Datum: middle of the case on the bench, x right, y back, z up; mm.
- Job: lower half of a mains bench heater's case. It carries the whole unit, 27 N, on 8 mm high rubber feet.
- Upper shell: meets it at z 25.5, outline 275 × 201; in the middle of the rear this seam dips 3 mm over a length of 112. The shell's edge stops 0.8 above the base's, and its skirt, 1.35 thick, goes outside the base's lip, in a rebate that ends at z 29. Screws 3.5 × 13 go up into its bosses, which end at (−118, −68, 55), (118, −62, 65) and (±118, 74, 83).
- Heater tray, 20 N: 161 × 110, centred at (−44.5, 1), so it ends at x 36; underside at z 17, M3 nuts at x −84.5 and −4.5, y −37 and 39.
- Power board: underside at z 21, holes at x 54.5 and 115.5, y −23.5 and 47.5.
- Mains inlet in the rear face: body 27 wide, 31 high, 16 deep, centred at x 93, z 22.5; flange 47 × 33 against the outside; screws 36 apart. Plugging in pushes 50 N.
- Buzzer above (68, −60) must be heard.
- Spills can drip under the tray and must not reach the power board. Wiped with water and ethanol.
- 1,500 a year.

The seats lie at many heights and the case holds mains, so I mould the base in flame-retardant PC-ABS with 3 mm walls and 4 degrees of draft on the sides.

- Hollow towers rise to the shell's bosses and to the tray. Each ends in a 2.2 mm seat, so short screws do, driven up a 7.6 mm well from below.
- Four posts with 2.4 mm pilots carry the power board.
- The inlet's body reaches down to z 7, below the floor's underside at z 8. A pocket lets the floor down there to z 3.75, still clear of the bench. A flat outer seat takes the flange, and a slide forms the screw holes.
- A dam 7 mm high at x 42 keeps drips from the board. Eleven slots under the tray drain and ventilate; five more let the buzzer out.
- A lip 3 mm high locates the upper shell. Its top lies at z 28.5, which leaves 0.5 mm of play below the end of the shell's rebate. A 3.5 mm lip would end at z 29, just where the rebate does, and a small moulding error would let it touch before the towers meet their bosses.

CAD program (build123d, mm):

```python
"""Base."""

from functools import cache
from math import radians, tan
from build123d import *

WIDTH = 275
DEPTH = 201
WALL = 3
EDGE_R = 7
FLOOR_Z = 8
SEAM_Z = 25.5
BASE_DRAFT, BASE_R = 4, 4
DIP = 3
DIP_L = 112
SKIRT, LIP_H, LIP_PLAY = 1.35, 3, 0.2  # the lip ends 0.5 below the end of the shell's rebate
CASE_SCREWS = [(-118, -68, 55), (118, -62, 65), (-118, 74, 83), (118, 74, 83)]  # x, y and where tower meets boss
TOWER_BORE = 7.6
TOWER_WALL = 2.2
VENTS, VENT_PITCH, VENT_L, VENT_W = 11, 8, 44, 2.5
SOUND_AT, SOUND_SLOTS, SOUND_L = (68, -60), 5, 20  # under the buzzer
DAM_X, DAM_L, DAM_H = 42, DEPTH - 2 * WALL, 7  # keeps spills from the power board
BLOCK_AT = (-44.5, 1)
BLOCK_Z = 82
BLOCK_H = 34
PLATE_T = 10
STANDOFF_H = 20
CARRIER_SCREWS = [(x, y) for x in (-40, 40) for y in (-38, 38)]
SHEET = 1
PLATE_Z = BLOCK_Z - BLOCK_H - PLATE_T
TRAY_Z = PLATE_Z - STANDOFF_H - SHEET
INLET_X, INLET_Z, INLET_SCREWS, INLET_BORE = 93, 22.5, 36, 3.2
INLET_BODY, INLET_PLAY, INLET_ROOM = (27, 31, 16), 0.25, 20  # cut-out 27.5 x 31.5; the floor is let down under it
POWER_AT = (85, 12)
POWER_Z = 21
POWER_HOLES = (61, 71)
DOWN = (Align.CENTER, Align.CENTER, Align.MAX)


def grid(pitch, at=(0, 0)):
    """The four corners of a rectangle."""
    return [(at[0] + i * pitch[0] / 2, at[1] + j * pitch[1] / 2) for j in (1, -1) for i in (-1, 1)]


def under_seam(gap):
    """All that lies below the seam, which dips in the middle of the back."""
    with BuildPart() as below:
        with Locations((0, 0, SEAM_Z + gap)):
            Box(2 * WIDTH, 2 * DEPTH, 100, align=DOWN)
        with BuildSketch(Plane.XZ.offset(-DEPTH)), Locations((0, SEAM_Z + gap)):
            Polygon((-DIP_L / 2, 0), (1.5 * DIP - DIP_L / 2, -DIP), (DIP_L / 2 - 1.5 * DIP, -DIP), (DIP_L / 2, 0), align=None)
        extrude(amount=DEPTH / 2 + 10, mode=Mode.SUBTRACT)
    return below.part


def lip(inset):
    with BuildPart() as plug:
        with BuildSketch(Plane.XY.offset(SEAM_Z - DIP)):
            RectangleRounded(WIDTH - 2 * inset, DEPTH - 2 * inset, EDGE_R - inset)
        extrude(amount=DIP + LIP_H, taper=1)
    return plug.part


def inlet_notch(way, grow=0):
    """The cut-out for the inlet's body, drafted toward the seam from above (1) or below (-1)."""
    wide, high = (size + 2 * (INLET_PLAY + grow) for size in INLET_BODY[:2])
    with BuildPart() as notch:
        with BuildSketch(Plane.XY.offset(INLET_Z + way * high / 2)), Locations((INLET_X, DEPTH / 2)):
            Rectangle(wide, 2 * (INLET_ROOM + grow))
        extrude(amount=-way * high, taper=-1)
    return notch.part


@cache
def bowl(inset):
    """The solid base, inset from the outside."""
    grow = (LIP_H + 1) * tan(radians(BASE_DRAFT)) - inset
    with BuildPart() as body:
        with BuildSketch(Plane.XY.offset(SEAM_Z + LIP_H + 1)):
            RectangleRounded(WIDTH + 2 * grow, DEPTH + 2 * grow, EDGE_R + grow)
        extrude(amount=FLOOR_Z + inset - SEAM_Z - LIP_H - 1, taper=BASE_DRAFT)
        fillet(body.edges().group_by(Axis.Z)[0], BASE_R - inset)
    return body.part


def towers(grow):
    """The screw wells that rise from the base's underside, grown by a wall."""
    with BuildPart() as cones:
        for x, y, z in CASE_SCREWS + [(BLOCK_AT[0] + x, BLOCK_AT[1] + y, TRAY_Z) for x, y in CARRIER_SCREWS]:
            top = z - TOWER_WALL + grow
            with BuildSketch(Plane.XY.offset(top)), Locations((x, y)):
                Circle(TOWER_BORE / 2 + grow)
            extrude(amount=FLOOR_Z - top, taper=-1)
    return cones.part


with BuildPart() as base:
    add(bowl(0))
    with BuildSketch(Plane.XZ.offset(-DEPTH / 2)), Locations((INLET_X, INLET_Z)):  # flat seat of the inlet
        Polygon((-21, SEAM_Z - INLET_Z), (-21, 0), (-15, -10), (15, -10), (21, 0), (21, SEAM_Z - INLET_Z), align=None)
    extrude(amount=WALL)
    add(split(inlet_notch(-1, WALL), Plane.XZ.offset(-DEPTH / 2), mode=Mode.PRIVATE))
    add(under_seam(0), mode=Mode.INTERSECT)
    add(lip(SKIRT + LIP_PLAY))
    add([bowl(WALL), inlet_notch(-1)], mode=Mode.SUBTRACT)
    with BuildSketch(Plane.XY.offset(INLET_Z - 4)), Locations((INLET_X, DEPTH / 2 - WALL)):  # upright seat of its nuts
        Rectangle(INLET_SCREWS + 10, WALL, align=(Align.CENTER, Align.MAX))
    extrude(amount=12, taper=-0.5, mode=Mode.SUBTRACT)
    add(towers(TOWER_WALL))
    fillet(base.faces().filter_by(Plane.XY).filter_by_position(Axis.Z, FLOOR_Z + 1, FLOOR_Z + WALL + 0.1)[0].inner_wires().edges().filter_by(GeomType.CIRCLE), 0.8)
    add(towers(0), mode=Mode.SUBTRACT)
    with Locations(CASE_SCREWS):
        Hole(1.95, TOWER_WALL)
    with Locations((*BLOCK_AT, TRAY_Z)), Locations(CARRIER_SCREWS):
        Hole(1.8, TOWER_WALL)
    with BuildSketch(Plane.XY.offset(POWER_Z)), Locations(grid(POWER_HOLES, POWER_AT)):
        Circle(3)
    extrude(amount=FLOOR_Z + WALL - POWER_Z, taper=-1)
    with BuildSketch(Plane.XY.offset(POWER_Z)), Locations(grid(POWER_HOLES, POWER_AT)):
        Circle(1.2)
    extrude(amount=FLOOR_Z + WALL - POWER_Z, taper=0.6, mode=Mode.SUBTRACT)
    with BuildSketch(Plane.XY.offset(FLOOR_Z + WALL)), Locations((DAM_X, 0)):
        Rectangle(1.8, DAM_L)
    extrude(amount=DAM_H, taper=1)
    with BuildSketch(Plane.XY.offset(FLOOR_Z)):
        for at, count, length in (BLOCK_AT, VENTS, VENT_L), (SOUND_AT, SOUND_SLOTS, SOUND_L):
            with Locations(at), GridLocations(VENT_PITCH, 0, count, 1):
                SlotOverall(length, VENT_W, rotation=90)
    extrude(amount=WALL, mode=Mode.SUBTRACT)
    with BuildSketch(Plane.XZ.offset(-DEPTH / 2)), Locations((INLET_X, INLET_Z)), GridLocations(INLET_SCREWS, 0, 2, 1):
        Circle(INLET_BORE / 2)
    extrude(amount=2 * WALL, mode=Mode.SUBTRACT)

result = base.part
```
